Under a robot's stand, two cross rails run between the bench's front and rear rails. Each end of a cross rail needs one bracket in the corner.

- The cross rail's side and the main rail's inner face meet at 90°; take that corner as the datum.
- Both have 8 mm T-slots with M5 nuts. The cross rail's slot is at height 0, the main rail's runs 20 mm lower.
- The bench's boards lie 20 mm above the datum; the main rail's lower edge is 40 mm below it.
- Robot and stand can press or pull with 600 N vertically at one corner.
- Screws with 10 mm washers go in from the open side of the corner with a hex key.
- 1,200 a year.

A folded strip does this job with one bend, so I laser-cut it from 3 mm stainless steel, fold it and tumble the edges.

Each leg is 50 mm long with two 5.5 mm holes at 19 and 39 mm from the corner. The first hole is far enough out for its washer to lie flat, clear of the bend. Two screws a leg also stop the rail from tipping about a single bolt.

The holes of one leg are 20 mm lower than those of the other, to meet the two slots. The strip is therefore 44 mm high, with 12 mm from the centres of the upper holes to its top edge, and as much below the lower ones. It ends 8 mm under the boards.

The height carries the load: 600 N at 29 mm from the fold makes 17.4 N m, and the 3 × 44 mm section sees 18 MPa.

The model, in build123d:

```python
"""Rail angle. Stands in the corner between a cross rail, x = 0, and a main rail, y = 0."""

from build123d import *

class Sizes:
    """A group of named sizes."""

    def __init__(self, **sizes):
        self.__dict__.update(sizes)


TOP = 800
BAR = 40
PLANK = (80, 20)
CASTOR = 90
CROSS = Sizes(span=200, z=TOP - PLANK[1] - BAR / 2, t=3, leg=50, holes=(19, 39))  # the two cross rails, under the boards, that carry the robot's stand
CLEAR = {2.5: 2.9, 3: 3.4, 4: 4.5, 5: 5.5, 6: 6.6, 8: 9}
DOWN = (Align.CENTER, Align.CENTER, Align.MAX)
TO_X = Rot(0, 90, 0)
TO_Y = Rot(-90, 0, 0)


def folded(plane, thickness, *corners):
    """The section of bent sheet along its middle line; the inner radius is one thickness."""
    with BuildSketch(plane) as section:
        with BuildLine():
            FilletPolyline(*corners, radius=1.5 * thickness)
        trace(line_width=thickness)
    return section.sketch


def drill(places, diameter, depth, above=0):
    """Holes that go down each place's z."""
    with Locations(*[place * Pos(0, 0, above) for place in places]):
        Cylinder(diameter / 2, depth + above, align=DOWN, mode=Mode.SUBTRACT)


RAIL_LEVELS = (BAR / 2, TOP - CASTOR - 1.5 * BAR)  # slot heights above the castors; the second is the main rail's
ANGLE_DROP = CROSS.z - CASTOR - RAIL_LEVELS[1]  # from the cross rail's slot down to the main rail's
ANGLE_SCREWS = ([Pos(0, y, 0) * TO_X * Rot(0, 0, 90) for y in CROSS.holes], [Pos(x, 0, -ANGLE_DROP) * TO_Y for x in CROSS.holes])

t = CROSS.t
with BuildPart() as part:
    extrude(folded(Plane.XY.offset(-ANGLE_DROP / 2), t, (t / 2, CROSS.leg), (t / 2, t / 2), (CROSS.leg, t / 2)), ANGLE_DROP / 2 + 12, both=True)
    drill([p * Pos(0, 0, t) for leg in ANGLE_SCREWS for p in leg], CLEAR[5], t)

result = part.part
```
